The part is the axle shaft between a worm gearbox and a drive wheel; 3,000 are needed each year.

All positions are along the shaft from the mounting plate's outer face, positive toward the wheel:

- gearbox output, bore 25 mm with a keyway for an 8 × 7 key: −106 to −11
- ball bearings 30 × 62 × 16: −1 to 15 and 58 to 74; their outer rings slide in the housing
- sleeve for a seal, bore 30.04 mm: 74 to 105
- wheel hub, bore 30 mm with a keyway for an 8 × 7 key: 105 to 165. An end plate has to be pulled against it by an M12 bolt.

The wheel carries 2.5 kN at 135. Torque is 85 N m in steady work and 170 N m at peak, at 13 rpm, in both directions. The seal keeps slurry from the bearings.

The load turns round the shaft, so the inner rings must be tight: both bearing seats are 30.01 mm. A 36 mm collar from 15 to 58 gives each ring a shoulder to be pressed against.

The worst bending is at the outer bearing: 2.5 kN × 69 mm = 173 N m, or 65 MPa. With 32 MPa of torsion at peak, that is about 85 MPa combined. The keyed 25 mm end sees 61 MPa of torsion, which equals about 105 MPa in tension. C45 bears both without hardening.

The gearbox end is 24.98 mm and the wheel end 29.98 mm, so hubs slide on. Each has a keyway 50 mm long and 4 mm deep. At peak the gearbox key carries 13.6 kN on 42 × 3 mm of flank, 108 MPa.

The shaft ends at 164, 1 mm inside the hub's face, so the end plate clamps the hub and not the shaft. An M12 thread 28 mm deep takes its bolt.

It is turned from both ends, then keyed. The bearing seats are ground in one holding, which keeps them true to each other.

The model, in OpenSCAD:

```openscad
// Wheel shaft.

$fn = 96;

HEAVY = 15;
TRACK = 700;
HUB_L = 60;
WHEEL_PLATE_X = 200;
HUB_BEARING = [30, 62, 16];
BEARING_Z = [-1, 58];
GEAR_W = 87;
GEAR_BORE = 25;
SHAFT_COLLAR = 36;
END_THREAD = 28;
HUB_Z = TRACK / 2 - HUB_L / 2 - WHEEL_PLATE_X - HEAVY;
SHAFT_Z = [-HEAVY - GEAR_W, HUB_Z + HUB_L - 1];
// DIN 6885 A
KEY = [8, 7, 50];
KEY_DEPTH = 4;
KEY_Z = [-HEAVY - GEAR_W / 2, HUB_Z + HUB_L / 2];

// on the diameter: k5 under the wheels' bearings, g6 under the hubs and the sleeve
SEAT_FIT = 0.01;
SLIP_FIT = 0.02;
BEARING_END = BEARING_Z[1] + HUB_BEARING[2];

gear = (GEAR_BORE - SLIP_FIT) / 2;
seat = (HUB_BEARING[0] + SEAT_FIT) / 2;
hub = (HUB_BEARING[0] - SLIP_FIT) / 2;
low = SHAFT_Z[0];
high = SHAFT_Z[1];
first = BEARING_Z[0] - 3;
collar = BEARING_Z[0] + HUB_BEARING[2];
eps = 0.01;

module shaft_body() {
    rotate_extrude()
        polygon([
            [0, low], [gear - 1, low], [gear, low + 1], [gear, first],
            [seat - 1, first], [seat, first + 1], [seat, collar],
            [SHAFT_COLLAR / 2, collar], [SHAFT_COLLAR / 2, BEARING_Z[1]],
            [seat, BEARING_Z[1]], [seat, BEARING_END],
            [hub, BEARING_END + 1], [hub, high - 1], [hub - 1, high], [0, high]
        ]);
}

// A keyway on the +y side of a shaft of this radius, centred on z.
module keyway(radius, z) {
    translate([0, radius - KEY_DEPTH, z])
        rotate([-90, 0, 0])
            linear_extrude(KEY[1])
                hull()
                    for (side = [-1, 1])
                        translate([0, side * (KEY[2] - KEY[0]) / 2])
                            circle(d = KEY[0]);
}

// The threaded hole in the upper end, with its deeper core hole.
module end_hole() {
    translate([0, 0, high - END_THREAD])
        cylinder(d = 12, h = END_THREAD + eps);
    translate([0, 0, high - END_THREAD - 6])
        cylinder(d = 10.2, h = END_THREAD + 6);
}

difference() {
    shaft_body();
    keyway(GEAR_BORE / 2, KEY_Z[0]);
    keyway(HUB_BEARING[0] / 2, KEY_Z[1]);
    end_hole();
}
```
